Service staff lower three HEPA cassettes by their handles into a box under a safety cabinet, where they can hardly see the bottom. This part receives the cassettes' feet and holds them while they are clamped.

The datum is the front face of the sheet that the cassettes seal against, at the level of their feet.
- Cassettes: 110 mm thick, 2.8 kg each. The lowest 30 mm is a solid toe with 2.5 mm chamfers. The gasket begins above the toe; it is 6 mm thick when free and 4 mm when clamped.
- The box's front runs parallel to the datum face, 199 mm from it. The box's ends are 1,197 mm apart.
- Four upright bars, 6 x 25 mm, stand on this part against the datum face.

A bar presses the cassettes' tops toward the datum face, so the gaskets push the toes away from it. That force depends on the foam and is still to be measured. The weight is 3 x 2.8 x 9.81 = 82 N. The space is fumigated. 300 a year.

The rail has to catch a cassette that comes down out of line, then fix its toe at the right distance. One bent strip does both: a shelf, a lip and a flare. It is 2 mm DC01 steel, laser-cut, bent, welded to the sealing sheet and powder-coated, and it runs the box's full 1,197 mm.

The shelf is 114 mm deep inside, which is 110 mm of cassette plus 4 mm of squeezed gasket. A toe drops in with 4 mm to spare, so the cassette can lean while its gasket is still free. When its top is pressed home, the toe bears on the lip and the cassette turns about it. The lip is 18 mm high and stays on the 30 mm toe.

Above the lip the flare rises 122 mm and reaches 82 mm forward, to within 2 mm of the box's front. A cassette can't come down ahead of it. The shelf's 2 mm inside radius fits under the toe's 2.5 mm chamfer.

The model, in OpenSCAD:

```openscad
// Cassette rail, laid on its back: the datum face is z = 0, and y runs up it from the level of the cassettes' feet.

$fn = 96;

SHEET = 1.5;
STIFF = 2;
CHAMBER = 600;
HEPA = 110;
SQUEEZED = 4;

function unit(v) = v / norm(v);
function left(a, b) = unit([a.y - b.y, b.x - a.x]);

// Arc at corner b of the path, on the sheet's side that lies off to the left of it.
function bend(a, b, c, t, off) =
    let (
        m = unit(b - a),
        n = unit(c - b),
        turn = atan2(cross(m, n), m * n),
        s = sign(turn),
        r = s > 0 ? 2 * t : t,
        centre = b + (n - m) * r / abs(cross(m, n)),
        start = atan2(m.y, m.x) - 90 * s,
        steps = ceil($fn * abs(turn) / 360)
    )
    [for (i = [0:steps])
        let (angle = start + turn * i / steps)
        centre + (r - s * off) * [cos(angle), sin(angle)]];

function side(path, t, off) =
    let (last = len(path) - 1)
    [
        path[0] + off * left(path[0], path[1]),
        for (i = [1:last - 1]) each bend(path[i - 1], path[i], path[i + 1], t, off),
        path[last] + off * left(path[last - 1], path[last])
    ];

// Sheet that is bent along a path, to an inside radius of one thickness. The metal lies left of the path.
module strip(path, width, t = SHEET) {
    face = side(path, t, 0);
    back = side(path, t, t);
    linear_extrude(width, center = true)
        polygon(concat(face, [for (i = [len(back) - 1:-1:0]) back[i]]));
}

out = HEPA + SQUEEZED;

rotate([90, 0, 90])
    strip([[0, 0], [0, out], [18, out], [140, out + 82]], 2 * (CHAMBER - SHEET), STIFF);
```
